We need the large gear of a reduction in a radio-controlled car, 200 a year. It turns the lengthwise shaft that drives both axles. Distances run rearward from the shoulder on that shaft.
- Shaft: 4 mm, with a flat 1.4 mm from its axis that starts at the shoulder.
- Mating pinion: brass, 17 teeth, module 0.7, 20 degrees, shafts 24.5 mm apart, teeth from −1.2 to 5.2.
- Behind the gear, the shank of a bevel pinion begins at 7.1, and so do two fixed screw posts, centred 10.3 mm either side of the shaft.
- A floor lies 20 mm below the axis.
- Torque up to 0.11 N m, both ways. Dry running, some dust, and quiet enough for a classroom.

Centres of 24.5 mm at module 0.7 make 70 teeth in all, so the gear has 53. Its tip radius is 19.25 mm, which clears the floor by 0.75 mm.

Acetal runs dry and quietly against brass. At 0.11 N m the teeth carry 0.11 / 0.01855 = 6 N, only about 4 MPa at the root over the 5.2 mm that mesh. At 200 a year I don't want a mould for it: the blank is turned from rod, the D-shaped bore is broached, and the teeth are hobbed with 0.12 mm of backlash.

The bore is 0.08 mm under the shaft, so the gear presses on against the shoulder, and the flat carries the torque. The toothed rim is 6 mm wide. A hub of 8 mm diameter goes on to 7 mm, next to the bevel pinion, and this keeps the rim 1.1 mm off the screw posts.

CAD program (FreeCAD, mm):

```python
"""Spur. Pressed onto the centre shaft's flat, against its shoulder; the hub keeps the rim off the gear case's posts."""

import FreeCAD as App
import Part
from FreeCAD import Vector
from math import acos, cos, pi, radians, sin, tan

PLASTIC_PRESS = 0.08
CENTRE_D = 4
CENTRE_FLAT = 1.4
SPUR_M = 0.7
SPUR_Z = 53
SPUR_W = 6
SPUR_HUB = 7
SPUR_HUB_D = 8
SPUR_BACKLASH = 0.12


def polar(r, angle):
    return Vector(r * cos(angle), r * sin(angle), 0)


def d_section(d, flat):
    """A round with one flat, which faces +x."""
    corner = acos(flat / (d / 2))
    start, end = polar(d / 2, corner), polar(d / 2, -corner)
    arc = Part.Arc(start, polar(d / 2, pi), end).toShape()
    return Part.Face(Part.Wire([arc, Part.LineSegment(end, start).toShape()]))


def toothed(count, flank, clock):
    """A gear's outline from three (radius, half angle) points of a flank: root, middle, tip."""
    (root, foot), (tip, land) = flank[0], flank[2]
    edges = []
    for k in range(count):
        turn = 2 * pi * (k + clock) / count
        edges += [
            Part.Arc(*[polar(r, turn - half) for r, half in flank]).toShape(),
            Part.LineSegment(polar(tip, turn - land), polar(tip, turn + land)).toShape(),
            Part.Arc(*[polar(r, turn + half) for r, half in reversed(flank)]).toShape(),
            Part.LineSegment(polar(root, turn + foot), polar(root, turn + 2 * pi / count - foot)).toShape(),
        ]
    return Part.Face(Part.Wire(edges))


def spur_outline(module, count, backlash, clock=0):
    """20 degree spur teeth; clock 0 puts a tooth on +x, 0.5 a gap."""
    pitch = module * count / 2
    base = pitch * cos(radians(20))

    def involute(r):
        angle = acos(min(base / r, 1))
        return tan(angle) - angle

    half = (pi * module / 2 - backlash) / (2 * pitch) + involute(pitch)
    radii = (pitch - 1.25 * module, pitch, pitch + module)
    return toothed(count, [(r, half - involute(r)) for r in radii], clock)


spur = spur_outline(SPUR_M, SPUR_Z, SPUR_BACKLASH, clock=0.5).extrude(Vector(0, 0, SPUR_W))
hub = Part.makeCylinder(SPUR_HUB_D / 2, SPUR_HUB - SPUR_W, Vector(0, 0, SPUR_W))
bore = d_section(CENTRE_D - PLASTIC_PRESS, CENTRE_FLAT).extrude(Vector(0, 0, SPUR_HUB))

result = spur.fuse(hub).removeSplitter().cut(bore)
Part.show(result)
```
